Six leads pass from the wet front of a small robot's deck into its dry electronics bay, through a notch in a thin plastic bulkhead. The notch must be closed round them when the bottom cover goes on.

- Datum: the notch's middle, on the cover's inner face.
- The notch is 70 mm wide at its top edge, 9 mm above the cover. Slots in that edge hold the leads with their centres 11 mm above the cover.
- Leads: 2.5 mm thick at 4 mm to each side of the middle, 3.5 mm at 16, and 4.5 mm at 29.
- The bulkhead is under 2 mm thick here.
- On the dry side the cover has an upright rim, 7 mm high, that runs along the bulkhead 2 mm behind it.
- Splash water only, no pressure. The cover comes off for service, and the leads stay in place.
- 1,000 a year.

The seal has to close a gap whose height changes from lead to lead, and come away with the cover. Closed-cell foam does both. It needs only a steel-rule die, which cuts the block's outline from 6 mm self-adhesive sheet. The adhesive is then on the block's back, not on the cut edge that stands on the cover, and sticks it to the cover's rim.

The block is 73 mm wide for the 70 mm notch, so its ends are squeezed. It is 12 mm high. Between the leads the bulkhead's edge presses it to 9, a quarter of its height; under the leads it gives about 1 mm and pushes them up into their slots.

Six half-round notches in the upper edge match the leads' diameters and places. A straight edge would touch all the leads too, but it would be squeezed by 2.25 to 3.25 mm under them instead of 1, and would bridge the corners beside each lead. The foam is 6 mm thick along the leads, so it stands out on both sides of the bulkhead and the edge beds into it.

The model, in build123d:

```python
"""Cable seal. It lies on the cover, and presses the six leads into the slots of the bulkhead.

Drawn upside down: the origin is in the middle of the notched upper edge, y points down to the cover, and z runs along the leads."""

from build123d import *

cable_seal_size = (73, 12, 6)
lead_d = {"Motor plug": 4.5, "Encoder plug": 3.5, "Signal plug": 2.5}
main_plugs = {"J1": ("Battery plug", 0, -1), "J2": ("Motor plug", -29, 42), "J3": ("Motor plug", 29, 42), "J4": ("Encoder plug", -16, 44), "J5": ("Encoder plug", 16, 44),
              "J6": ("Signal plug", -4, 44), "J7": ("Signal plug", 4, 44), "J8": ("Neck plug", -32, -30), "J9": ("Signal plug", -14, -14), "J10": ("Signal plug", -40, -8),
              "J11": ("Ranger plug", -24, -38), "J12": ("Ranger plug", 28, -37)}
CUT = Mode.SUBTRACT
front_plugs = [main_plugs[f"J{k}"] for k in range(2, 8)]

wide, high, thick = cable_seal_size
with BuildPart() as seal:
    with BuildSketch():
        Rectangle(wide, high, align=(Align.CENTER, Align.MIN))
        for kind, u, _ in front_plugs:
            with Locations((u, 0)):
                Circle(lead_d[kind] / 2, mode=CUT)
    extrude(amount=thick)

result = seal.part
```
